Wanted: the toothed wheel that drives a rubber track of a small ground vehicle.

1. The track has steel-cored bars every 60 mm, each 18 mm wide and 12 mm thick, with its long edges bevelled by 3.5 mm. The windows between them are 24 mm across the track.
2. The wheel's axis is 172 mm above the ground. The track's lugs reach 26 mm below the bars' middles and must pass at least 20 mm above the ground here.
3. It mounts on a hub with a 56 mm spigot and a 110 mm flange, which has four M10 threads on an 86 mm circle.
4. It pulls the track with up to 2.2 kN, in both directions.
5. Mud and stones get between wheel and track.
6. A worn wheel is changed in the field.
7. 100 a year.

Ground clearance sets the tooth count. Thirteen teeth at 60 mm pitch give a pitch radius of 124 mm and leave 172 - 124 - 26 = 22 mm under the lugs. Fourteen would leave 12.

Grit grinds the flanks, so I laser-cut the wheel from 8 mm wear plate of 450 HB. In a 24 mm window that leaves 8 mm a side for the track to wander.

Each gap seats one bar. It is 16 mm wide at the root with 5 mm corner radii, and its flanks open by 35 degrees so that bars roll in and out and mud is pushed aside. The tips stand at 139 mm radius.

Eight openings between spokes 14 mm wide let mud fall through and save weight. They begin at 58 mm radius, just outside the hub's flange. The 56 mm register is bored so that the wheel runs true, and four 11 mm holes take the bolts.

CAD program (build123d, mm):

```python
"""Sprocket. Each gap seats one core bar of the track; the first gap lies on x."""

import math
from build123d import *

CLEAR = {2: 2.35, 3: 3.4, 4: 4.5, 6: 6.6, 8: 9, 10: 11, 12: 13.5, 16: 17.5}  # clearance holes by thread
BELT_T = 12
BAR_L = 18
TEETH, SPROCKET_R, SPROCKET_TIP, SPROCKET_T = 13, 124, 139, 8
SPOKES, SPOKE_W, SPOKE_R = 8, 14, (58, 103)
HUB_D = 56
HUB_PCD = 86


def sin(angle):
    return math.sin(math.radians(angle))


def cos(angle):
    return math.cos(math.radians(angle))


def tan(angle):
    return math.tan(math.radians(angle))


def polar(radius, angle):
    return Vector(radius * cos(angle), radius * sin(angle))


def circle_of(pcd, count, start=45):
    return [tuple(polar(pcd / 2, start + k * 360 / count))[:2] for k in range(count)]


root, seat, flare = SPROCKET_R - BELT_T / 2, BAR_L / 2 - 1, 35
with BuildSketch() as gap:
    Polygon((root, -seat), (root + 30, -seat - 30 * tan(flare)), (root + 30, seat + 30 * tan(flare)), (root, seat), align=None)
    fillet(gap.vertices().group_by(Axis.X)[0], 5)
with BuildSketch() as windows:
    Circle(SPOKE_R[1])
    Circle(SPOKE_R[0], mode=Mode.SUBTRACT)
    with PolarLocations(SPOKE_R[1], SPOKES):
        Rectangle(2 * SPOKE_R[1], SPOKE_W, mode=Mode.SUBTRACT)
    fillet(windows.vertices(), 8)
with BuildPart() as part:
    with BuildSketch():
        Circle(SPROCKET_TIP)
        with PolarLocations(0, TEETH):
            add(gap.sketch, mode=Mode.SUBTRACT)
        Circle(HUB_D / 2, mode=Mode.SUBTRACT)
        with Locations(circle_of(HUB_PCD, 4)):
            Circle(CLEAR[10] / 2, mode=Mode.SUBTRACT)
        add(windows.sketch, mode=Mode.SUBTRACT)
    extrude(amount=SPROCKET_T)

result = part.part
```
